- Covers the servo horn in the driven cheek of a robotic hand's wrist, keeping fingers and wires off the screws.
- Datum: wrist axis, measured from the cheek's flat outer face.
- The cheek is 50 mm in diameter. It has a round recess of 44 mm, 2.4 mm deep, interrupted by two bosses 7 mm wide that run in from the rim to a radius of 15.
- Each boss has an M2.5 thread at a radius of 18.5; the two are opposite each other, on a line 47° from horizontal.
- The horn's four screw heads lie within a 19.6 mm circle and come up level with the cheek's face.
- The cap turns with the wrist. A loose wire bundle passes close by and must not be cut.
- No load beyond handling; 20 a year.

Nothing loads this cover, so it can be thin; the screw heads beneath it and the wires beside it set its shape. It is printed in resin, flat on its outer face.

The disc matches the cheek's 50 mm and is 3 mm thick. Its outer edge is rounded to 1.5 mm for the wires. The horn's screw heads end level with the cheek, so the inside has a recess 23 mm across and 0.8 mm deep to keep the cap from resting on them.

A ring 1.5 mm high drops into the cheek's recess with 0.15 mm of play and centres the cap. It is cut away at the two bosses, so the cap finds its screws by itself. Each M2.5 head bears on 1.8 mm of resin in a shallow counterbore and stands slightly proud.

CAD program (CadQuery, mm):

```python
"""Cheek cap. The x axis is the wrist's: the cheek's outer face is at x = -28 and the cap's at x = -31; z is up."""

import cadquery as cq

FIT = 0.15
CHEEK_R = 25
CHEEK_X = -28
CAP_T = 3
CAP_SCREW_R, CAP_SCREW_ANGLE, CAP_ROOM_R = 18.5, 47, 22
HORN_D = 20
PAN_HEADS = {2: (4, 1.6), 2.5: (5, 2.1), 3: (5.6, 2.4)}  # ISO 7045
CAP_GRIP = 1.8


def on_x(x):
    return cq.Workplane("YZ", origin=(x, 0, 0))


def screw_holes(thread, grip, play=0.4):
    seats = on_x(CHEEK_X - CAP_T).polarArray(CAP_SCREW_R, CAP_SCREW_ANGLE, 360, 2)
    holes = seats.circle((thread + play) / 2).extrude(CAP_T)
    seats = on_x(CHEEK_X - CAP_T).polarArray(CAP_SCREW_R, CAP_SCREW_ANGLE, 360, 2)
    heads = seats.circle((PAN_HEADS[thread][0] + play) / 2).extrude(CAP_T - grip)
    return holes.union(heads)


cap = on_x(CHEEK_X - CAP_T).circle(CHEEK_R).extrude(CAP_T).faces("<X").edges().fillet(1.5)

pilot = on_x(CHEEK_X).circle(CAP_ROOM_R - FIT).circle(CAP_ROOM_R - 2).extrude(1.5)
gaps = (
    on_x(CHEEK_X)
    .polarArray(CAP_SCREW_R + 2, CAP_SCREW_ANGLE, 360, 2)
    .slot2D(4 + 7.4, 7.4)
    .extrude(1.5)
)
cap = cap.union(pilot.cut(gaps))

cap = cap.cut(on_x(CHEEK_X - 0.8).circle((HORN_D + 3) / 2).extrude(0.8))  # room for the horn's screws
cap = cap.cut(screw_holes(2.5, CAP_GRIP))

result = cap
```
